- Needed: 8,000 a year, one for the squeezed handle of a ratchet cutter.
- Datum: that handle's pivot at (0, 0), y up, handle closed; sizes in mm.
- It covers a steel channel, 10.2 over its cheeks and open to the left. The fold line runs from (6.9, -170.5) to (11.5, -20) and the fold bulges 5.1 to the right. The left edge is at x = -1.5 along the upper shaft and reaches x = -8.4 at the bottom and x = -12.7 near y = -22. Cross holes of 5 are at (-0.5, -160) and (0.5, -126).
- A return spring, 10 outside diameter, starts at (16.5, -11.6) and runs to the right. The tool's two side plates, 10.6 apart, guide it at front and back while the handle is closed. The handle opens 23°, which takes this end of the spring to (10.7, -17.1); there the rear plate reaches down to y = -16.5, but the front one only to y = -12.3. Its end coil needs a cradle.
- The stationary grip's near side is at x = 20 along the lower shaft and at x = 20.6 by the guard. This handle closes 1° further than drawn and must not touch it.
- The fingers pull with 400 N around y = -120, often in wet gloves.

Wet gloves and 400 N call for a grip that cannot turn or slide on its steel. PVC is therefore moulded over the channel, fills it, and keys through the two cross holes.

The fingers bear on the left side, which has shallow waves along the shaft. A guard at the top reaches x = -20 and is 26 mm thick, which keeps the forefinger off the mechanism. The bottom end flares to x = -13.3 against slipping off.

The right side is nearly straight and runs from about x = 15 at the bottom to 19.4 at the top. When the handle closes its last degree, about 2 mm remains between the lower ends and 0.8 mm by the guard, where the gap is least. Most of the shaft is 19 to 20 mm thick, and the section leans 3° from the parting for the mould.

A trough of 5.2 mm radius in the top passes about 0.5 mm under the spring's end coil. The top itself lies 0.4 mm below the coil, so the grip keeps the coil from dropping but does not hold it at front and back. With the handle closed, the side plates do that. With it fully open, the coil's middle is at y = -17.1 and almost all of the coil hangs below the front plate's edge at y = -12.3, so it can slip out forward: the need for a cradle is missed. The front plate must reach down to y = -16.5 from x = 2 rightward, as the rear one does. It then covers the coil almost to its middle, and the grip's top, which rises to y = -16.7 at most under it, still clears it. A shallow panel, 10.5 x 57 mm, is sunk in the front.

The part in CadQuery (millimetres):

```python
"""Moving grip."""

import math
import cadquery as cq

SHEET_T = 2
FORK = 6.2
SIDE_PLAY = 0.2
GAP = FORK + 2 * (SHEET_T + SIDE_PLAY)  # between the tool's side plates; z = 0 is the front plate's rear face
MID = -GAP / 2
FOLD_TOP = -20  # the folds end inside the grips, below the return spring
MOVING_FOLD = cq.Vector(6.9, -170.5), cq.Vector(11.5, FOLD_TOP)
RETURN_SEAT = cq.Vector(16.5, -11.6)  # the return spring rocks on the cheeks' heel here, and stands on the fixed handle's cheeks
# the cheeks, up to just above the grip
MOVING_LEG = [(-9.5, -170.5, 6), (-4.5, -141, 20), (-7, -126, 10), (-1.5, -106, 30), (-1.5, -28, 10), (-15, -22.5, 2), (-8, -18, 1.5), (-17.3, -13.5, 0)]
MOVING_HEEL = [(RETURN_SEAT.x, -14.3, 0)]
MOVING_KEYS = [(-0.5, -160), (0.5, -126)]
FIXED_BACK = 28.1
KEY_D = 5  # holes that key the grips
GRIP_TOP, GRIP_FULLNESS, GRIP_DRAFT = -17, 2.8, 3
MOVING_GRIP = [(-177, -4, 10.5, 4.5), (-175, -9, 13.5, 8), (-171, -12, 14.7, 9.5), (-164, -13.3, 15, 10), (-155, -12, 15.3, 10), (-141, -8.5, 15.8, 10),
               (-133, -10, 16, 10), (-126, -12, 16.2, 10), (-117, -9.3, 16.5, 9.7), (-108, -6.3, 16.8, 9.5), (-100, -5.2, 17, 9.5), (-90, -6.3, 17.3, 9.5),
               (-78, -4.7, 17.7, 9.5), (-64, -6.3, 18.1, 9.5), (-54, -5.2, 18.4, 9.5), (-43, -5, 18.8, 9.5), (-35, -5.8, 19, 9.5), (-29, -8.5, 19.2, 10),
               (-26.3, -11.5, 19.3, 10.7), (-24.7, -17, 19.4, 12.6), (-22, -19.7, 19.4, 13), (-19.3, -20, 19.4, 12), (-17.8, -19, 19.3, 9.5), (-16.5, -17, 19, 7.5)]
MOVING_HOLLOW = ((5, -142), (4, -159))
TROUGH_PLAY, TROUGH_FALL = 0.2, 20  # each grip cradles an end coil of the return spring and falls away under the others
HOLLOW_R, HOLLOW_Z = 7, 8.5
PANEL, PANEL_SIZE, PANEL_LEAN, PANEL_Z = (9, -98), (10.5, 57), -1.8, 8
MOVING_SPOT = (6.5, -36)
SPOT_D = 4.5
SPOT_Z = 9
RETURN_D = 10
RETURN_L = FIXED_BACK - RETURN_SEAT.x


def rounded(corners, z):
    """Straight lines through the corners, each rounded to its radius."""
    line = cq.Workplane("XY", origin=(0, 0, z)).moveTo(*corners[0][:2])
    for before, (x, y, r), after in zip(corners, corners[1:], corners[2:] + corners[:1]):
        if r == 0:
            line = line.lineTo(x, y)
            continue
        at = cq.Vector(x, y)
        back = (cq.Vector(*before[:2]) - at).normalized()
        on = (cq.Vector(*after[:2]) - at).normalized()
        half = back.getAngle(on) / 2
        start = at + back * (r / math.tan(half))
        middle = at + (back + on).normalized() * (r / math.sin(half) - r)
        end = at + on * (r / math.tan(half))
        line = line.lineTo(start.x, start.y).threePointArc((middle.x, middle.y), (end.x, end.y))
    return line.close()


def make_moving_handle():
    """Two cheeks and the half-round fold that joins them, on their right."""
    low, high = MOVING_FOLD
    corners = [(low.x, low.y, 0), *MOVING_LEG, *MOVING_HEEL, (high.x, high.y, 0)]
    front = rounded(corners, MID + FORK / 2).pushPoints(MOVING_KEYS).circle(KEY_D / 2).extrude(SHEET_T)
    rear = rounded(corners, MID - FORK / 2).pushPoints(MOVING_KEYS).circle(KEY_D / 2).extrude(-SHEET_T)

    along = high - low
    across = along.cross(cq.Vector(0, 0, 1))
    inner, outer = FORK / 2, FORK / 2 + SHEET_T
    fold = (
        cq.Workplane(cq.Plane(origin=(low.x, low.y, MID), xDir=across, normal=along))
        .moveTo(0, -outer)
        .threePointArc((outer, 0), (0, outer))
        .lineTo(0, inner)
        .threePointArc((inner, 0), (0, -inner))
        .close()
        .extrude(along.Length)
    )
    return front.union(fold).union(rear)


def even(rows, count=80):
    """Rows at even steps, on curves that pass through the given ones and never overshoot them."""
    steps = [math.hypot(b[0] - a[0], max(abs(v - u) for u, v in zip(a[1:], b[1:]))) for a, b in zip(rows, rows[1:])]
    rates = [[(v - u) / h for u, v in zip(a, b)] for a, b, h in zip(rows, rows[1:], steps)]
    slopes = [rates[0], *([2 * p * q / (p + q) if p * q > 0 else 0 for p, q in zip(a, b)] for a, b in zip(rates, rates[1:])), rates[-1]]
    for i in range(count):
        s, k = i * sum(steps) / (count - 1), 0
        while k < len(steps) - 1 and s > steps[k]:
            s, k = s - steps[k], k + 1
        t, h = s / steps[k], steps[k]
        yield [(1 + 2 * t) * (1 - t) ** 2 * a + t * (1 - t) ** 2 * h * p + t * t * (3 - 2 * t) * b + t * t * (t - 1) * h * q
               for a, b, p, q in zip(rows[k], rows[k + 1], slopes[k], slopes[k + 1])]


def grip_section(y, left, right, half):
    """The front half of a full oval, which leans in from the mould's parting."""
    lean, points = math.tan(math.radians(GRIP_DRAFT)), []
    for k in range(13):
        u, v = math.cos(math.radians(15 * k)), math.sin(math.radians(15 * k))
        size = (abs(u) ** GRIP_FULLNESS + abs(v) ** GRIP_FULLNESS) ** (1 / GRIP_FULLNESS)
        u, v = u / size, v / size
        points.append(cq.Vector((left + right) / 2 + u * ((right - left) / 2 - lean * half * v), y, MID + half * v))
    ends = [cq.Vector(-lean, 0, side) * (half * math.radians(15)) for side in (1, -1)]
    return cq.Wire.assembleEdges([
        cq.Edge.makeSpline(points, tangents=ends, parameters=list(range(13)), scale=False),
        cq.Edge.makeLine(points[-1], points[0]),
    ])


def grip_body(rows, hollow, spot):
    """A grip's outside: guard, shaft and flared end, with a finger hollow on each face and a sunk spot in front."""
    grip = cq.Workplane(obj=cq.Solid.makeLoft([grip_section(*row) for row in even(rows)]))
    for y, way in ((rows[0][0] + 1, 1), (GRIP_TOP, -1)):  # drafted ends
        end_plane = cq.Plane(origin=(0, y, MID), xDir=(1, 0, 0), normal=(0, -way, math.tan(math.radians(GRIP_DRAFT))))
        grip = grip.cut(cq.Workplane(end_plane).rect(80, 80).extrude(10))

    start, end = [cq.Vector(*p) for p in hollow]
    centre = (start + end) * 0.5 + cq.Vector(0, 0, MID + HOLLOW_Z + HOLLOW_R)
    reach, slant = (end - start).Length / 2, HOLLOW_R * math.sqrt(0.5)
    finger = (
        cq.Workplane(cq.Plane(origin=centre, xDir=end - start, normal=(0, 0, 1)))
        .moveTo(-reach - HOLLOW_R, 0)
        .threePointArc((-reach - slant, -slant), (-reach, -HOLLOW_R))
        .lineTo(reach, -HOLLOW_R)
        .threePointArc((reach + slant, -slant), (reach + HOLLOW_R, 0))
        .close()
        .revolve(360, (0, 0, 0), (1, 0, 0))
    )
    grip = grip.cut(finger).mirror("XY", (0, 0, MID), union=True)

    sunk_spot = cq.Workplane("XY", origin=(*spot, MID + SPOT_Z)).circle(SPOT_D / 2).extrude(3, taper=-10)
    panel = (
        cq.Workplane("XY", origin=(*PANEL, MID + PANEL_Z))
        .placeSketch(cq.Sketch().rect(*PANEL_SIZE, angle=PANEL_LEAN).vertices().fillet(1))
        .extrude(3, taper=-10)
    )
    return grip.cut(sunk_spot).cut(panel)


def trough(seat_x):
    """Room for the return spring in a grip's top, from the spring's seat to the right."""
    fall = math.radians(TROUGH_FALL)
    seat = cq.Plane(origin=(seat_x, RETURN_SEAT.y, MID), xDir=(0, 0, 1), normal=(math.cos(fall), -math.sin(fall), 0))
    return cq.Workplane(seat).circle(RETURN_D / 2 + TROUGH_PLAY).extrude(RETURN_L)


# The plastic wraps the handle and fills its fold.
result = grip_body(MOVING_GRIP, MOVING_HOLLOW, MOVING_SPOT).cut(make_moving_handle()).cut(trough(RETURN_SEAT.x))
```
